We need a cross pin that ties two levelling links to the saddle bracket of a floor jack. The links keep the saddle level and swing on the pin through about 90°.

From the jack's middle, on each side: the bracket's 3 mm steel wall has its outer face at 21.5 mm and a 10 mm hole. The 5 mm thick link starts at 21.9 mm and also has a 10 mm hole. A standard DIN 6799 clip for an 8 mm groove, 1 mm thick, must keep each link on. The frame's sides are 35 mm from the middle there.

When the load sits off centre, each link pulls or pushes with up to 4.9 kN. The pin may be fixed to the bracket. One per jack, 100,000 a year.

Each end of the pin is a short cantilever. From the wall's outer face to the middle of the link is 2.9 mm, so 4.9 kN bends it with 14 Nm, or about 150 MPa at 9.8 mm diameter. One straight diameter is enough, with 0.2 mm of play in the links.

The clip grooves are 8 mm in diameter and 1.05 mm wide, starting 27.2 mm from the middle. The link ends at 26.9 mm, so it keeps 0.3 mm of freedom. Another 2 mm of pin stands beyond each groove to back the clip. The ends come to 30.2 mm, which leaves nearly 5 mm to the frame.

The pin is welded into the bracket, so only the links turn on it. It is turned from 16MnCr5 bar, as it has no head to form and its square clip grooves must be cut, and is left unhardened; at this stress a plain carbon steel would also do. Rounded ends help it into the holes.

CAD program (CadQuery, mm):

```python
"""Link pin."""

import cadquery as cq

PLAY = 0.2
LINK_PIN_D = 10
LINK_T = 5
HEAD_HALF = 21.5
LINK_Y = HEAD_HALF + 0.4


def ring(outside, bore, length):
    return cq.Workplane("XY").circle(outside / 2).circle(bore / 2).extrude(length)


def grooved(pin, *grooves):
    """A pin with grooves (diameter, from, to)."""
    for d, z0, z1 in grooves:
        pin = pin.cut(ring(50, d, z1 - z0).translate((0, 0, z0)))
    return pin


LINK_CLIP_Y = LINK_Y + LINK_T + 0.3
LINK_PIN = (
    cq.Workplane("XY")
    .cylinder(2 * (LINK_CLIP_Y + 3), (LINK_PIN_D - PLAY) / 2)
    .faces("|Z")
    .edges()
    .fillet(0.6)
)
LINK_GROOVES = [(8, z, z + 1.05) for z in (-LINK_CLIP_Y - 1.05, LINK_CLIP_Y)]

result = grooved(LINK_PIN, *LINK_GROOVES)
```
